Design the output gear that turns a mop pad at 160 rpm with 0.28 N m, and 0.8 N m when jammed, while the pad's spindle slides through it. Heights count downward from the gear case's motor seat. An acetal pinion of 12 teeth, module 0.8 and profile shift 0.3 drives it at 20 mm centre distance, between heights 6.5 and 12.5. The wheel in one piece with that pinion is 26.7 mm across and turns above it, between heights 3 and 6.5, so it passes 6.65 mm from this gear's axis. The output gear runs in a 10 x 19 x 5 bearing at -3 to 2 and a 15 x 24 x 5 bearing at 13 to 18. A driver cup with a hexagonal hole, 8.57 mm across flats and 3 mm deep, is pressed on above the upper bearing and takes the torque to the spindle. The spindle is a 6 mm hexagon that only needs guiding; it rises 13 mm, and its 11 mm clip then reaches height 13.7. An 8.8 mm spring round it pushes up against the gear at height 3.5. Water comes from below. Yearly need: 60,000.

Everything passes through the middle, so the gear is a stepped hollow shaft with a toothed rim. PA6 runs well against the acetal pinion, and one injection moulding forms teeth, journals and bores together.

The 38 teeth are 5.3 mm wide, with a profile shift of -0.3 to suit the pinion's. The journals are 10.03 and 15.03 mm, a light press in the bearings.

The bore widens downward in three steps, so one core can be drawn out. First comes a hexagon of 6.2 mm, which guides the spindle with play. At height 3.5 it opens to 9.4 mm, and that step is the spring's seat. From height 9 it is 11.7 mm wide and lets the 11 mm clip rise inside.

On top a hexagonal nose, 8.6 mm across flats and 3 mm long, carries the driver. A ring-shaped recess 3 mm deep thins the gear beside its lower hub.

The model, in CadQuery:

```python
"""Mop gear. Hollow: the spindle slides in its hexagon, and the spring lies in its bore. Its nose carries the driver.
z is the height counted downward from the motor seat, so the gear is drawn upside down, and "top" is its lower face."""

import math
import cadquery as cq

DRAFT = 0.6  # degrees
TIGHT = 0.03  # press fits
OUTPUT_WHEEL = (38, 0.8, -0.3)
BACKLASH = 0.07  # taken off each tooth
GEAR_Z = 3
GEAR_L = 9.5
OUTPUT_FACE = 5.3
NEAR_SEAT = 2
FAR_SEAT = 13
BEARINGS = {"6800": (10, 19, 5, 12.9), "6802": (15, 24, 5, 17.9)}  # bore, outside, width, inner ring
SPINDLE_AF = 6
NOSE_AF = 8.6
NOSE_L = 3
MOP_SEAT = 3.5


def polar(r, azimuth):
    return r * math.cos(math.radians(azimuth)), r * math.sin(math.radians(azimuth))


def widening(height, draft=DRAFT):
    return height * math.tan(math.radians(draft))


def turned(profile):
    """A profile of (r, z) revolved about the upright axis."""
    return cq.Workplane("XZ").polyline(profile).close().revolve(360, (0, 0, 0), (0, 1, 0))


def toothed(toothing, z0, z1):
    """Involute teeth of 20 degrees, each flank as an arc; the first tooth lies on +x."""
    teeth, module, shift = toothing
    pressure, pitch_r = math.radians(20), teeth * module / 2
    base, root, tip = pitch_r * math.cos(pressure), pitch_r - module * (1.25 - shift), pitch_r + module * (1 + shift)

    def involute(r):
        return math.sqrt((r / base) ** 2 - 1) - math.acos(base / r) if r > base else 0

    def half(r):
        thickness = module * (math.pi / 2 + 2 * shift * math.tan(pressure)) - BACKLASH
        return math.degrees(thickness / 2 / pitch_r + involute(pitch_r) - involute(r))

    wheel = cq.Workplane("XY", origin=(0, 0, z0)).moveTo(*polar(root, -half(root)))
    for k in range(teeth):
        a = 360 * k / teeth
        wheel = (
            wheel.threePointArc(polar(pitch_r, a - half(pitch_r)), polar(tip, a - half(tip)))
            .lineTo(*polar(tip, a + half(tip)))
            .threePointArc(polar(pitch_r, a + half(pitch_r)), polar(root, a + half(root)))
            .lineTo(*polar(root, a + 360 / teeth - half(root)))
        )
    return wheel.close().extrude(z1 - z0)


top, near, far = GEAR_Z + GEAR_L, BEARINGS["6800"], BEARINGS["6802"]
face = top - OUTPUT_FACE
shoulder = NEAR_SEAT - near[2]
nose_end = shoulder - NOSE_L
end = FAR_SEAT + far[2]

near_r, far_r = (near[0] + TIGHT) / 2, (far[0] + TIGHT) / 2
near_ring_r, far_ring_r = (near[3] - 0.2) / 2, (far[3] - 0.8) / 2
hub = turned([
    (0, shoulder),
    (near_r, shoulder),
    (near_r, NEAR_SEAT),
    (near_ring_r, NEAR_SEAT),
    (near_ring_r + widening(face - NEAR_SEAT), face),
    (far_ring_r, face),
    (far_ring_r, FAR_SEAT),
    (far_r, FAR_SEAT),
    (far_r, end),
    (0, end),
])
nose = cq.Workplane("XY", origin=(0, 0, nose_end)).polygon(6, 2 * NOSE_AF / math.sqrt(3)).extrude(NOSE_L)

# The recess that thins the gear to its web
web = turned([(8.7, top), (12.2, top), (11.9, top - 3), (9, top - 3)])

spindle_af = SPINDLE_AF + 0.2
spindle_l = MOP_SEAT - nose_end
spindle = (
    cq.Workplane("XY", origin=(0, 0, nose_end))
    .polygon(6, 2 * spindle_af / math.sqrt(3))
    .workplane(offset=spindle_l)
    .polygon(6, 2 * (spindle_af + 2 * widening(spindle_l)) / math.sqrt(3))
    .loft(ruled=True)
)
bore = turned([
    (0, MOP_SEAT),
    (4.7, MOP_SEAT),
    (4.7 + widening(9 - MOP_SEAT, 1), 9),
    (5.85, 9),
    (5.85 + widening(end - 9), end),
    (0, end),
])

result = toothed(OUTPUT_WHEEL, face, top).union(hub).union(nose).cut(web).cut(spindle).cut(bore)
```
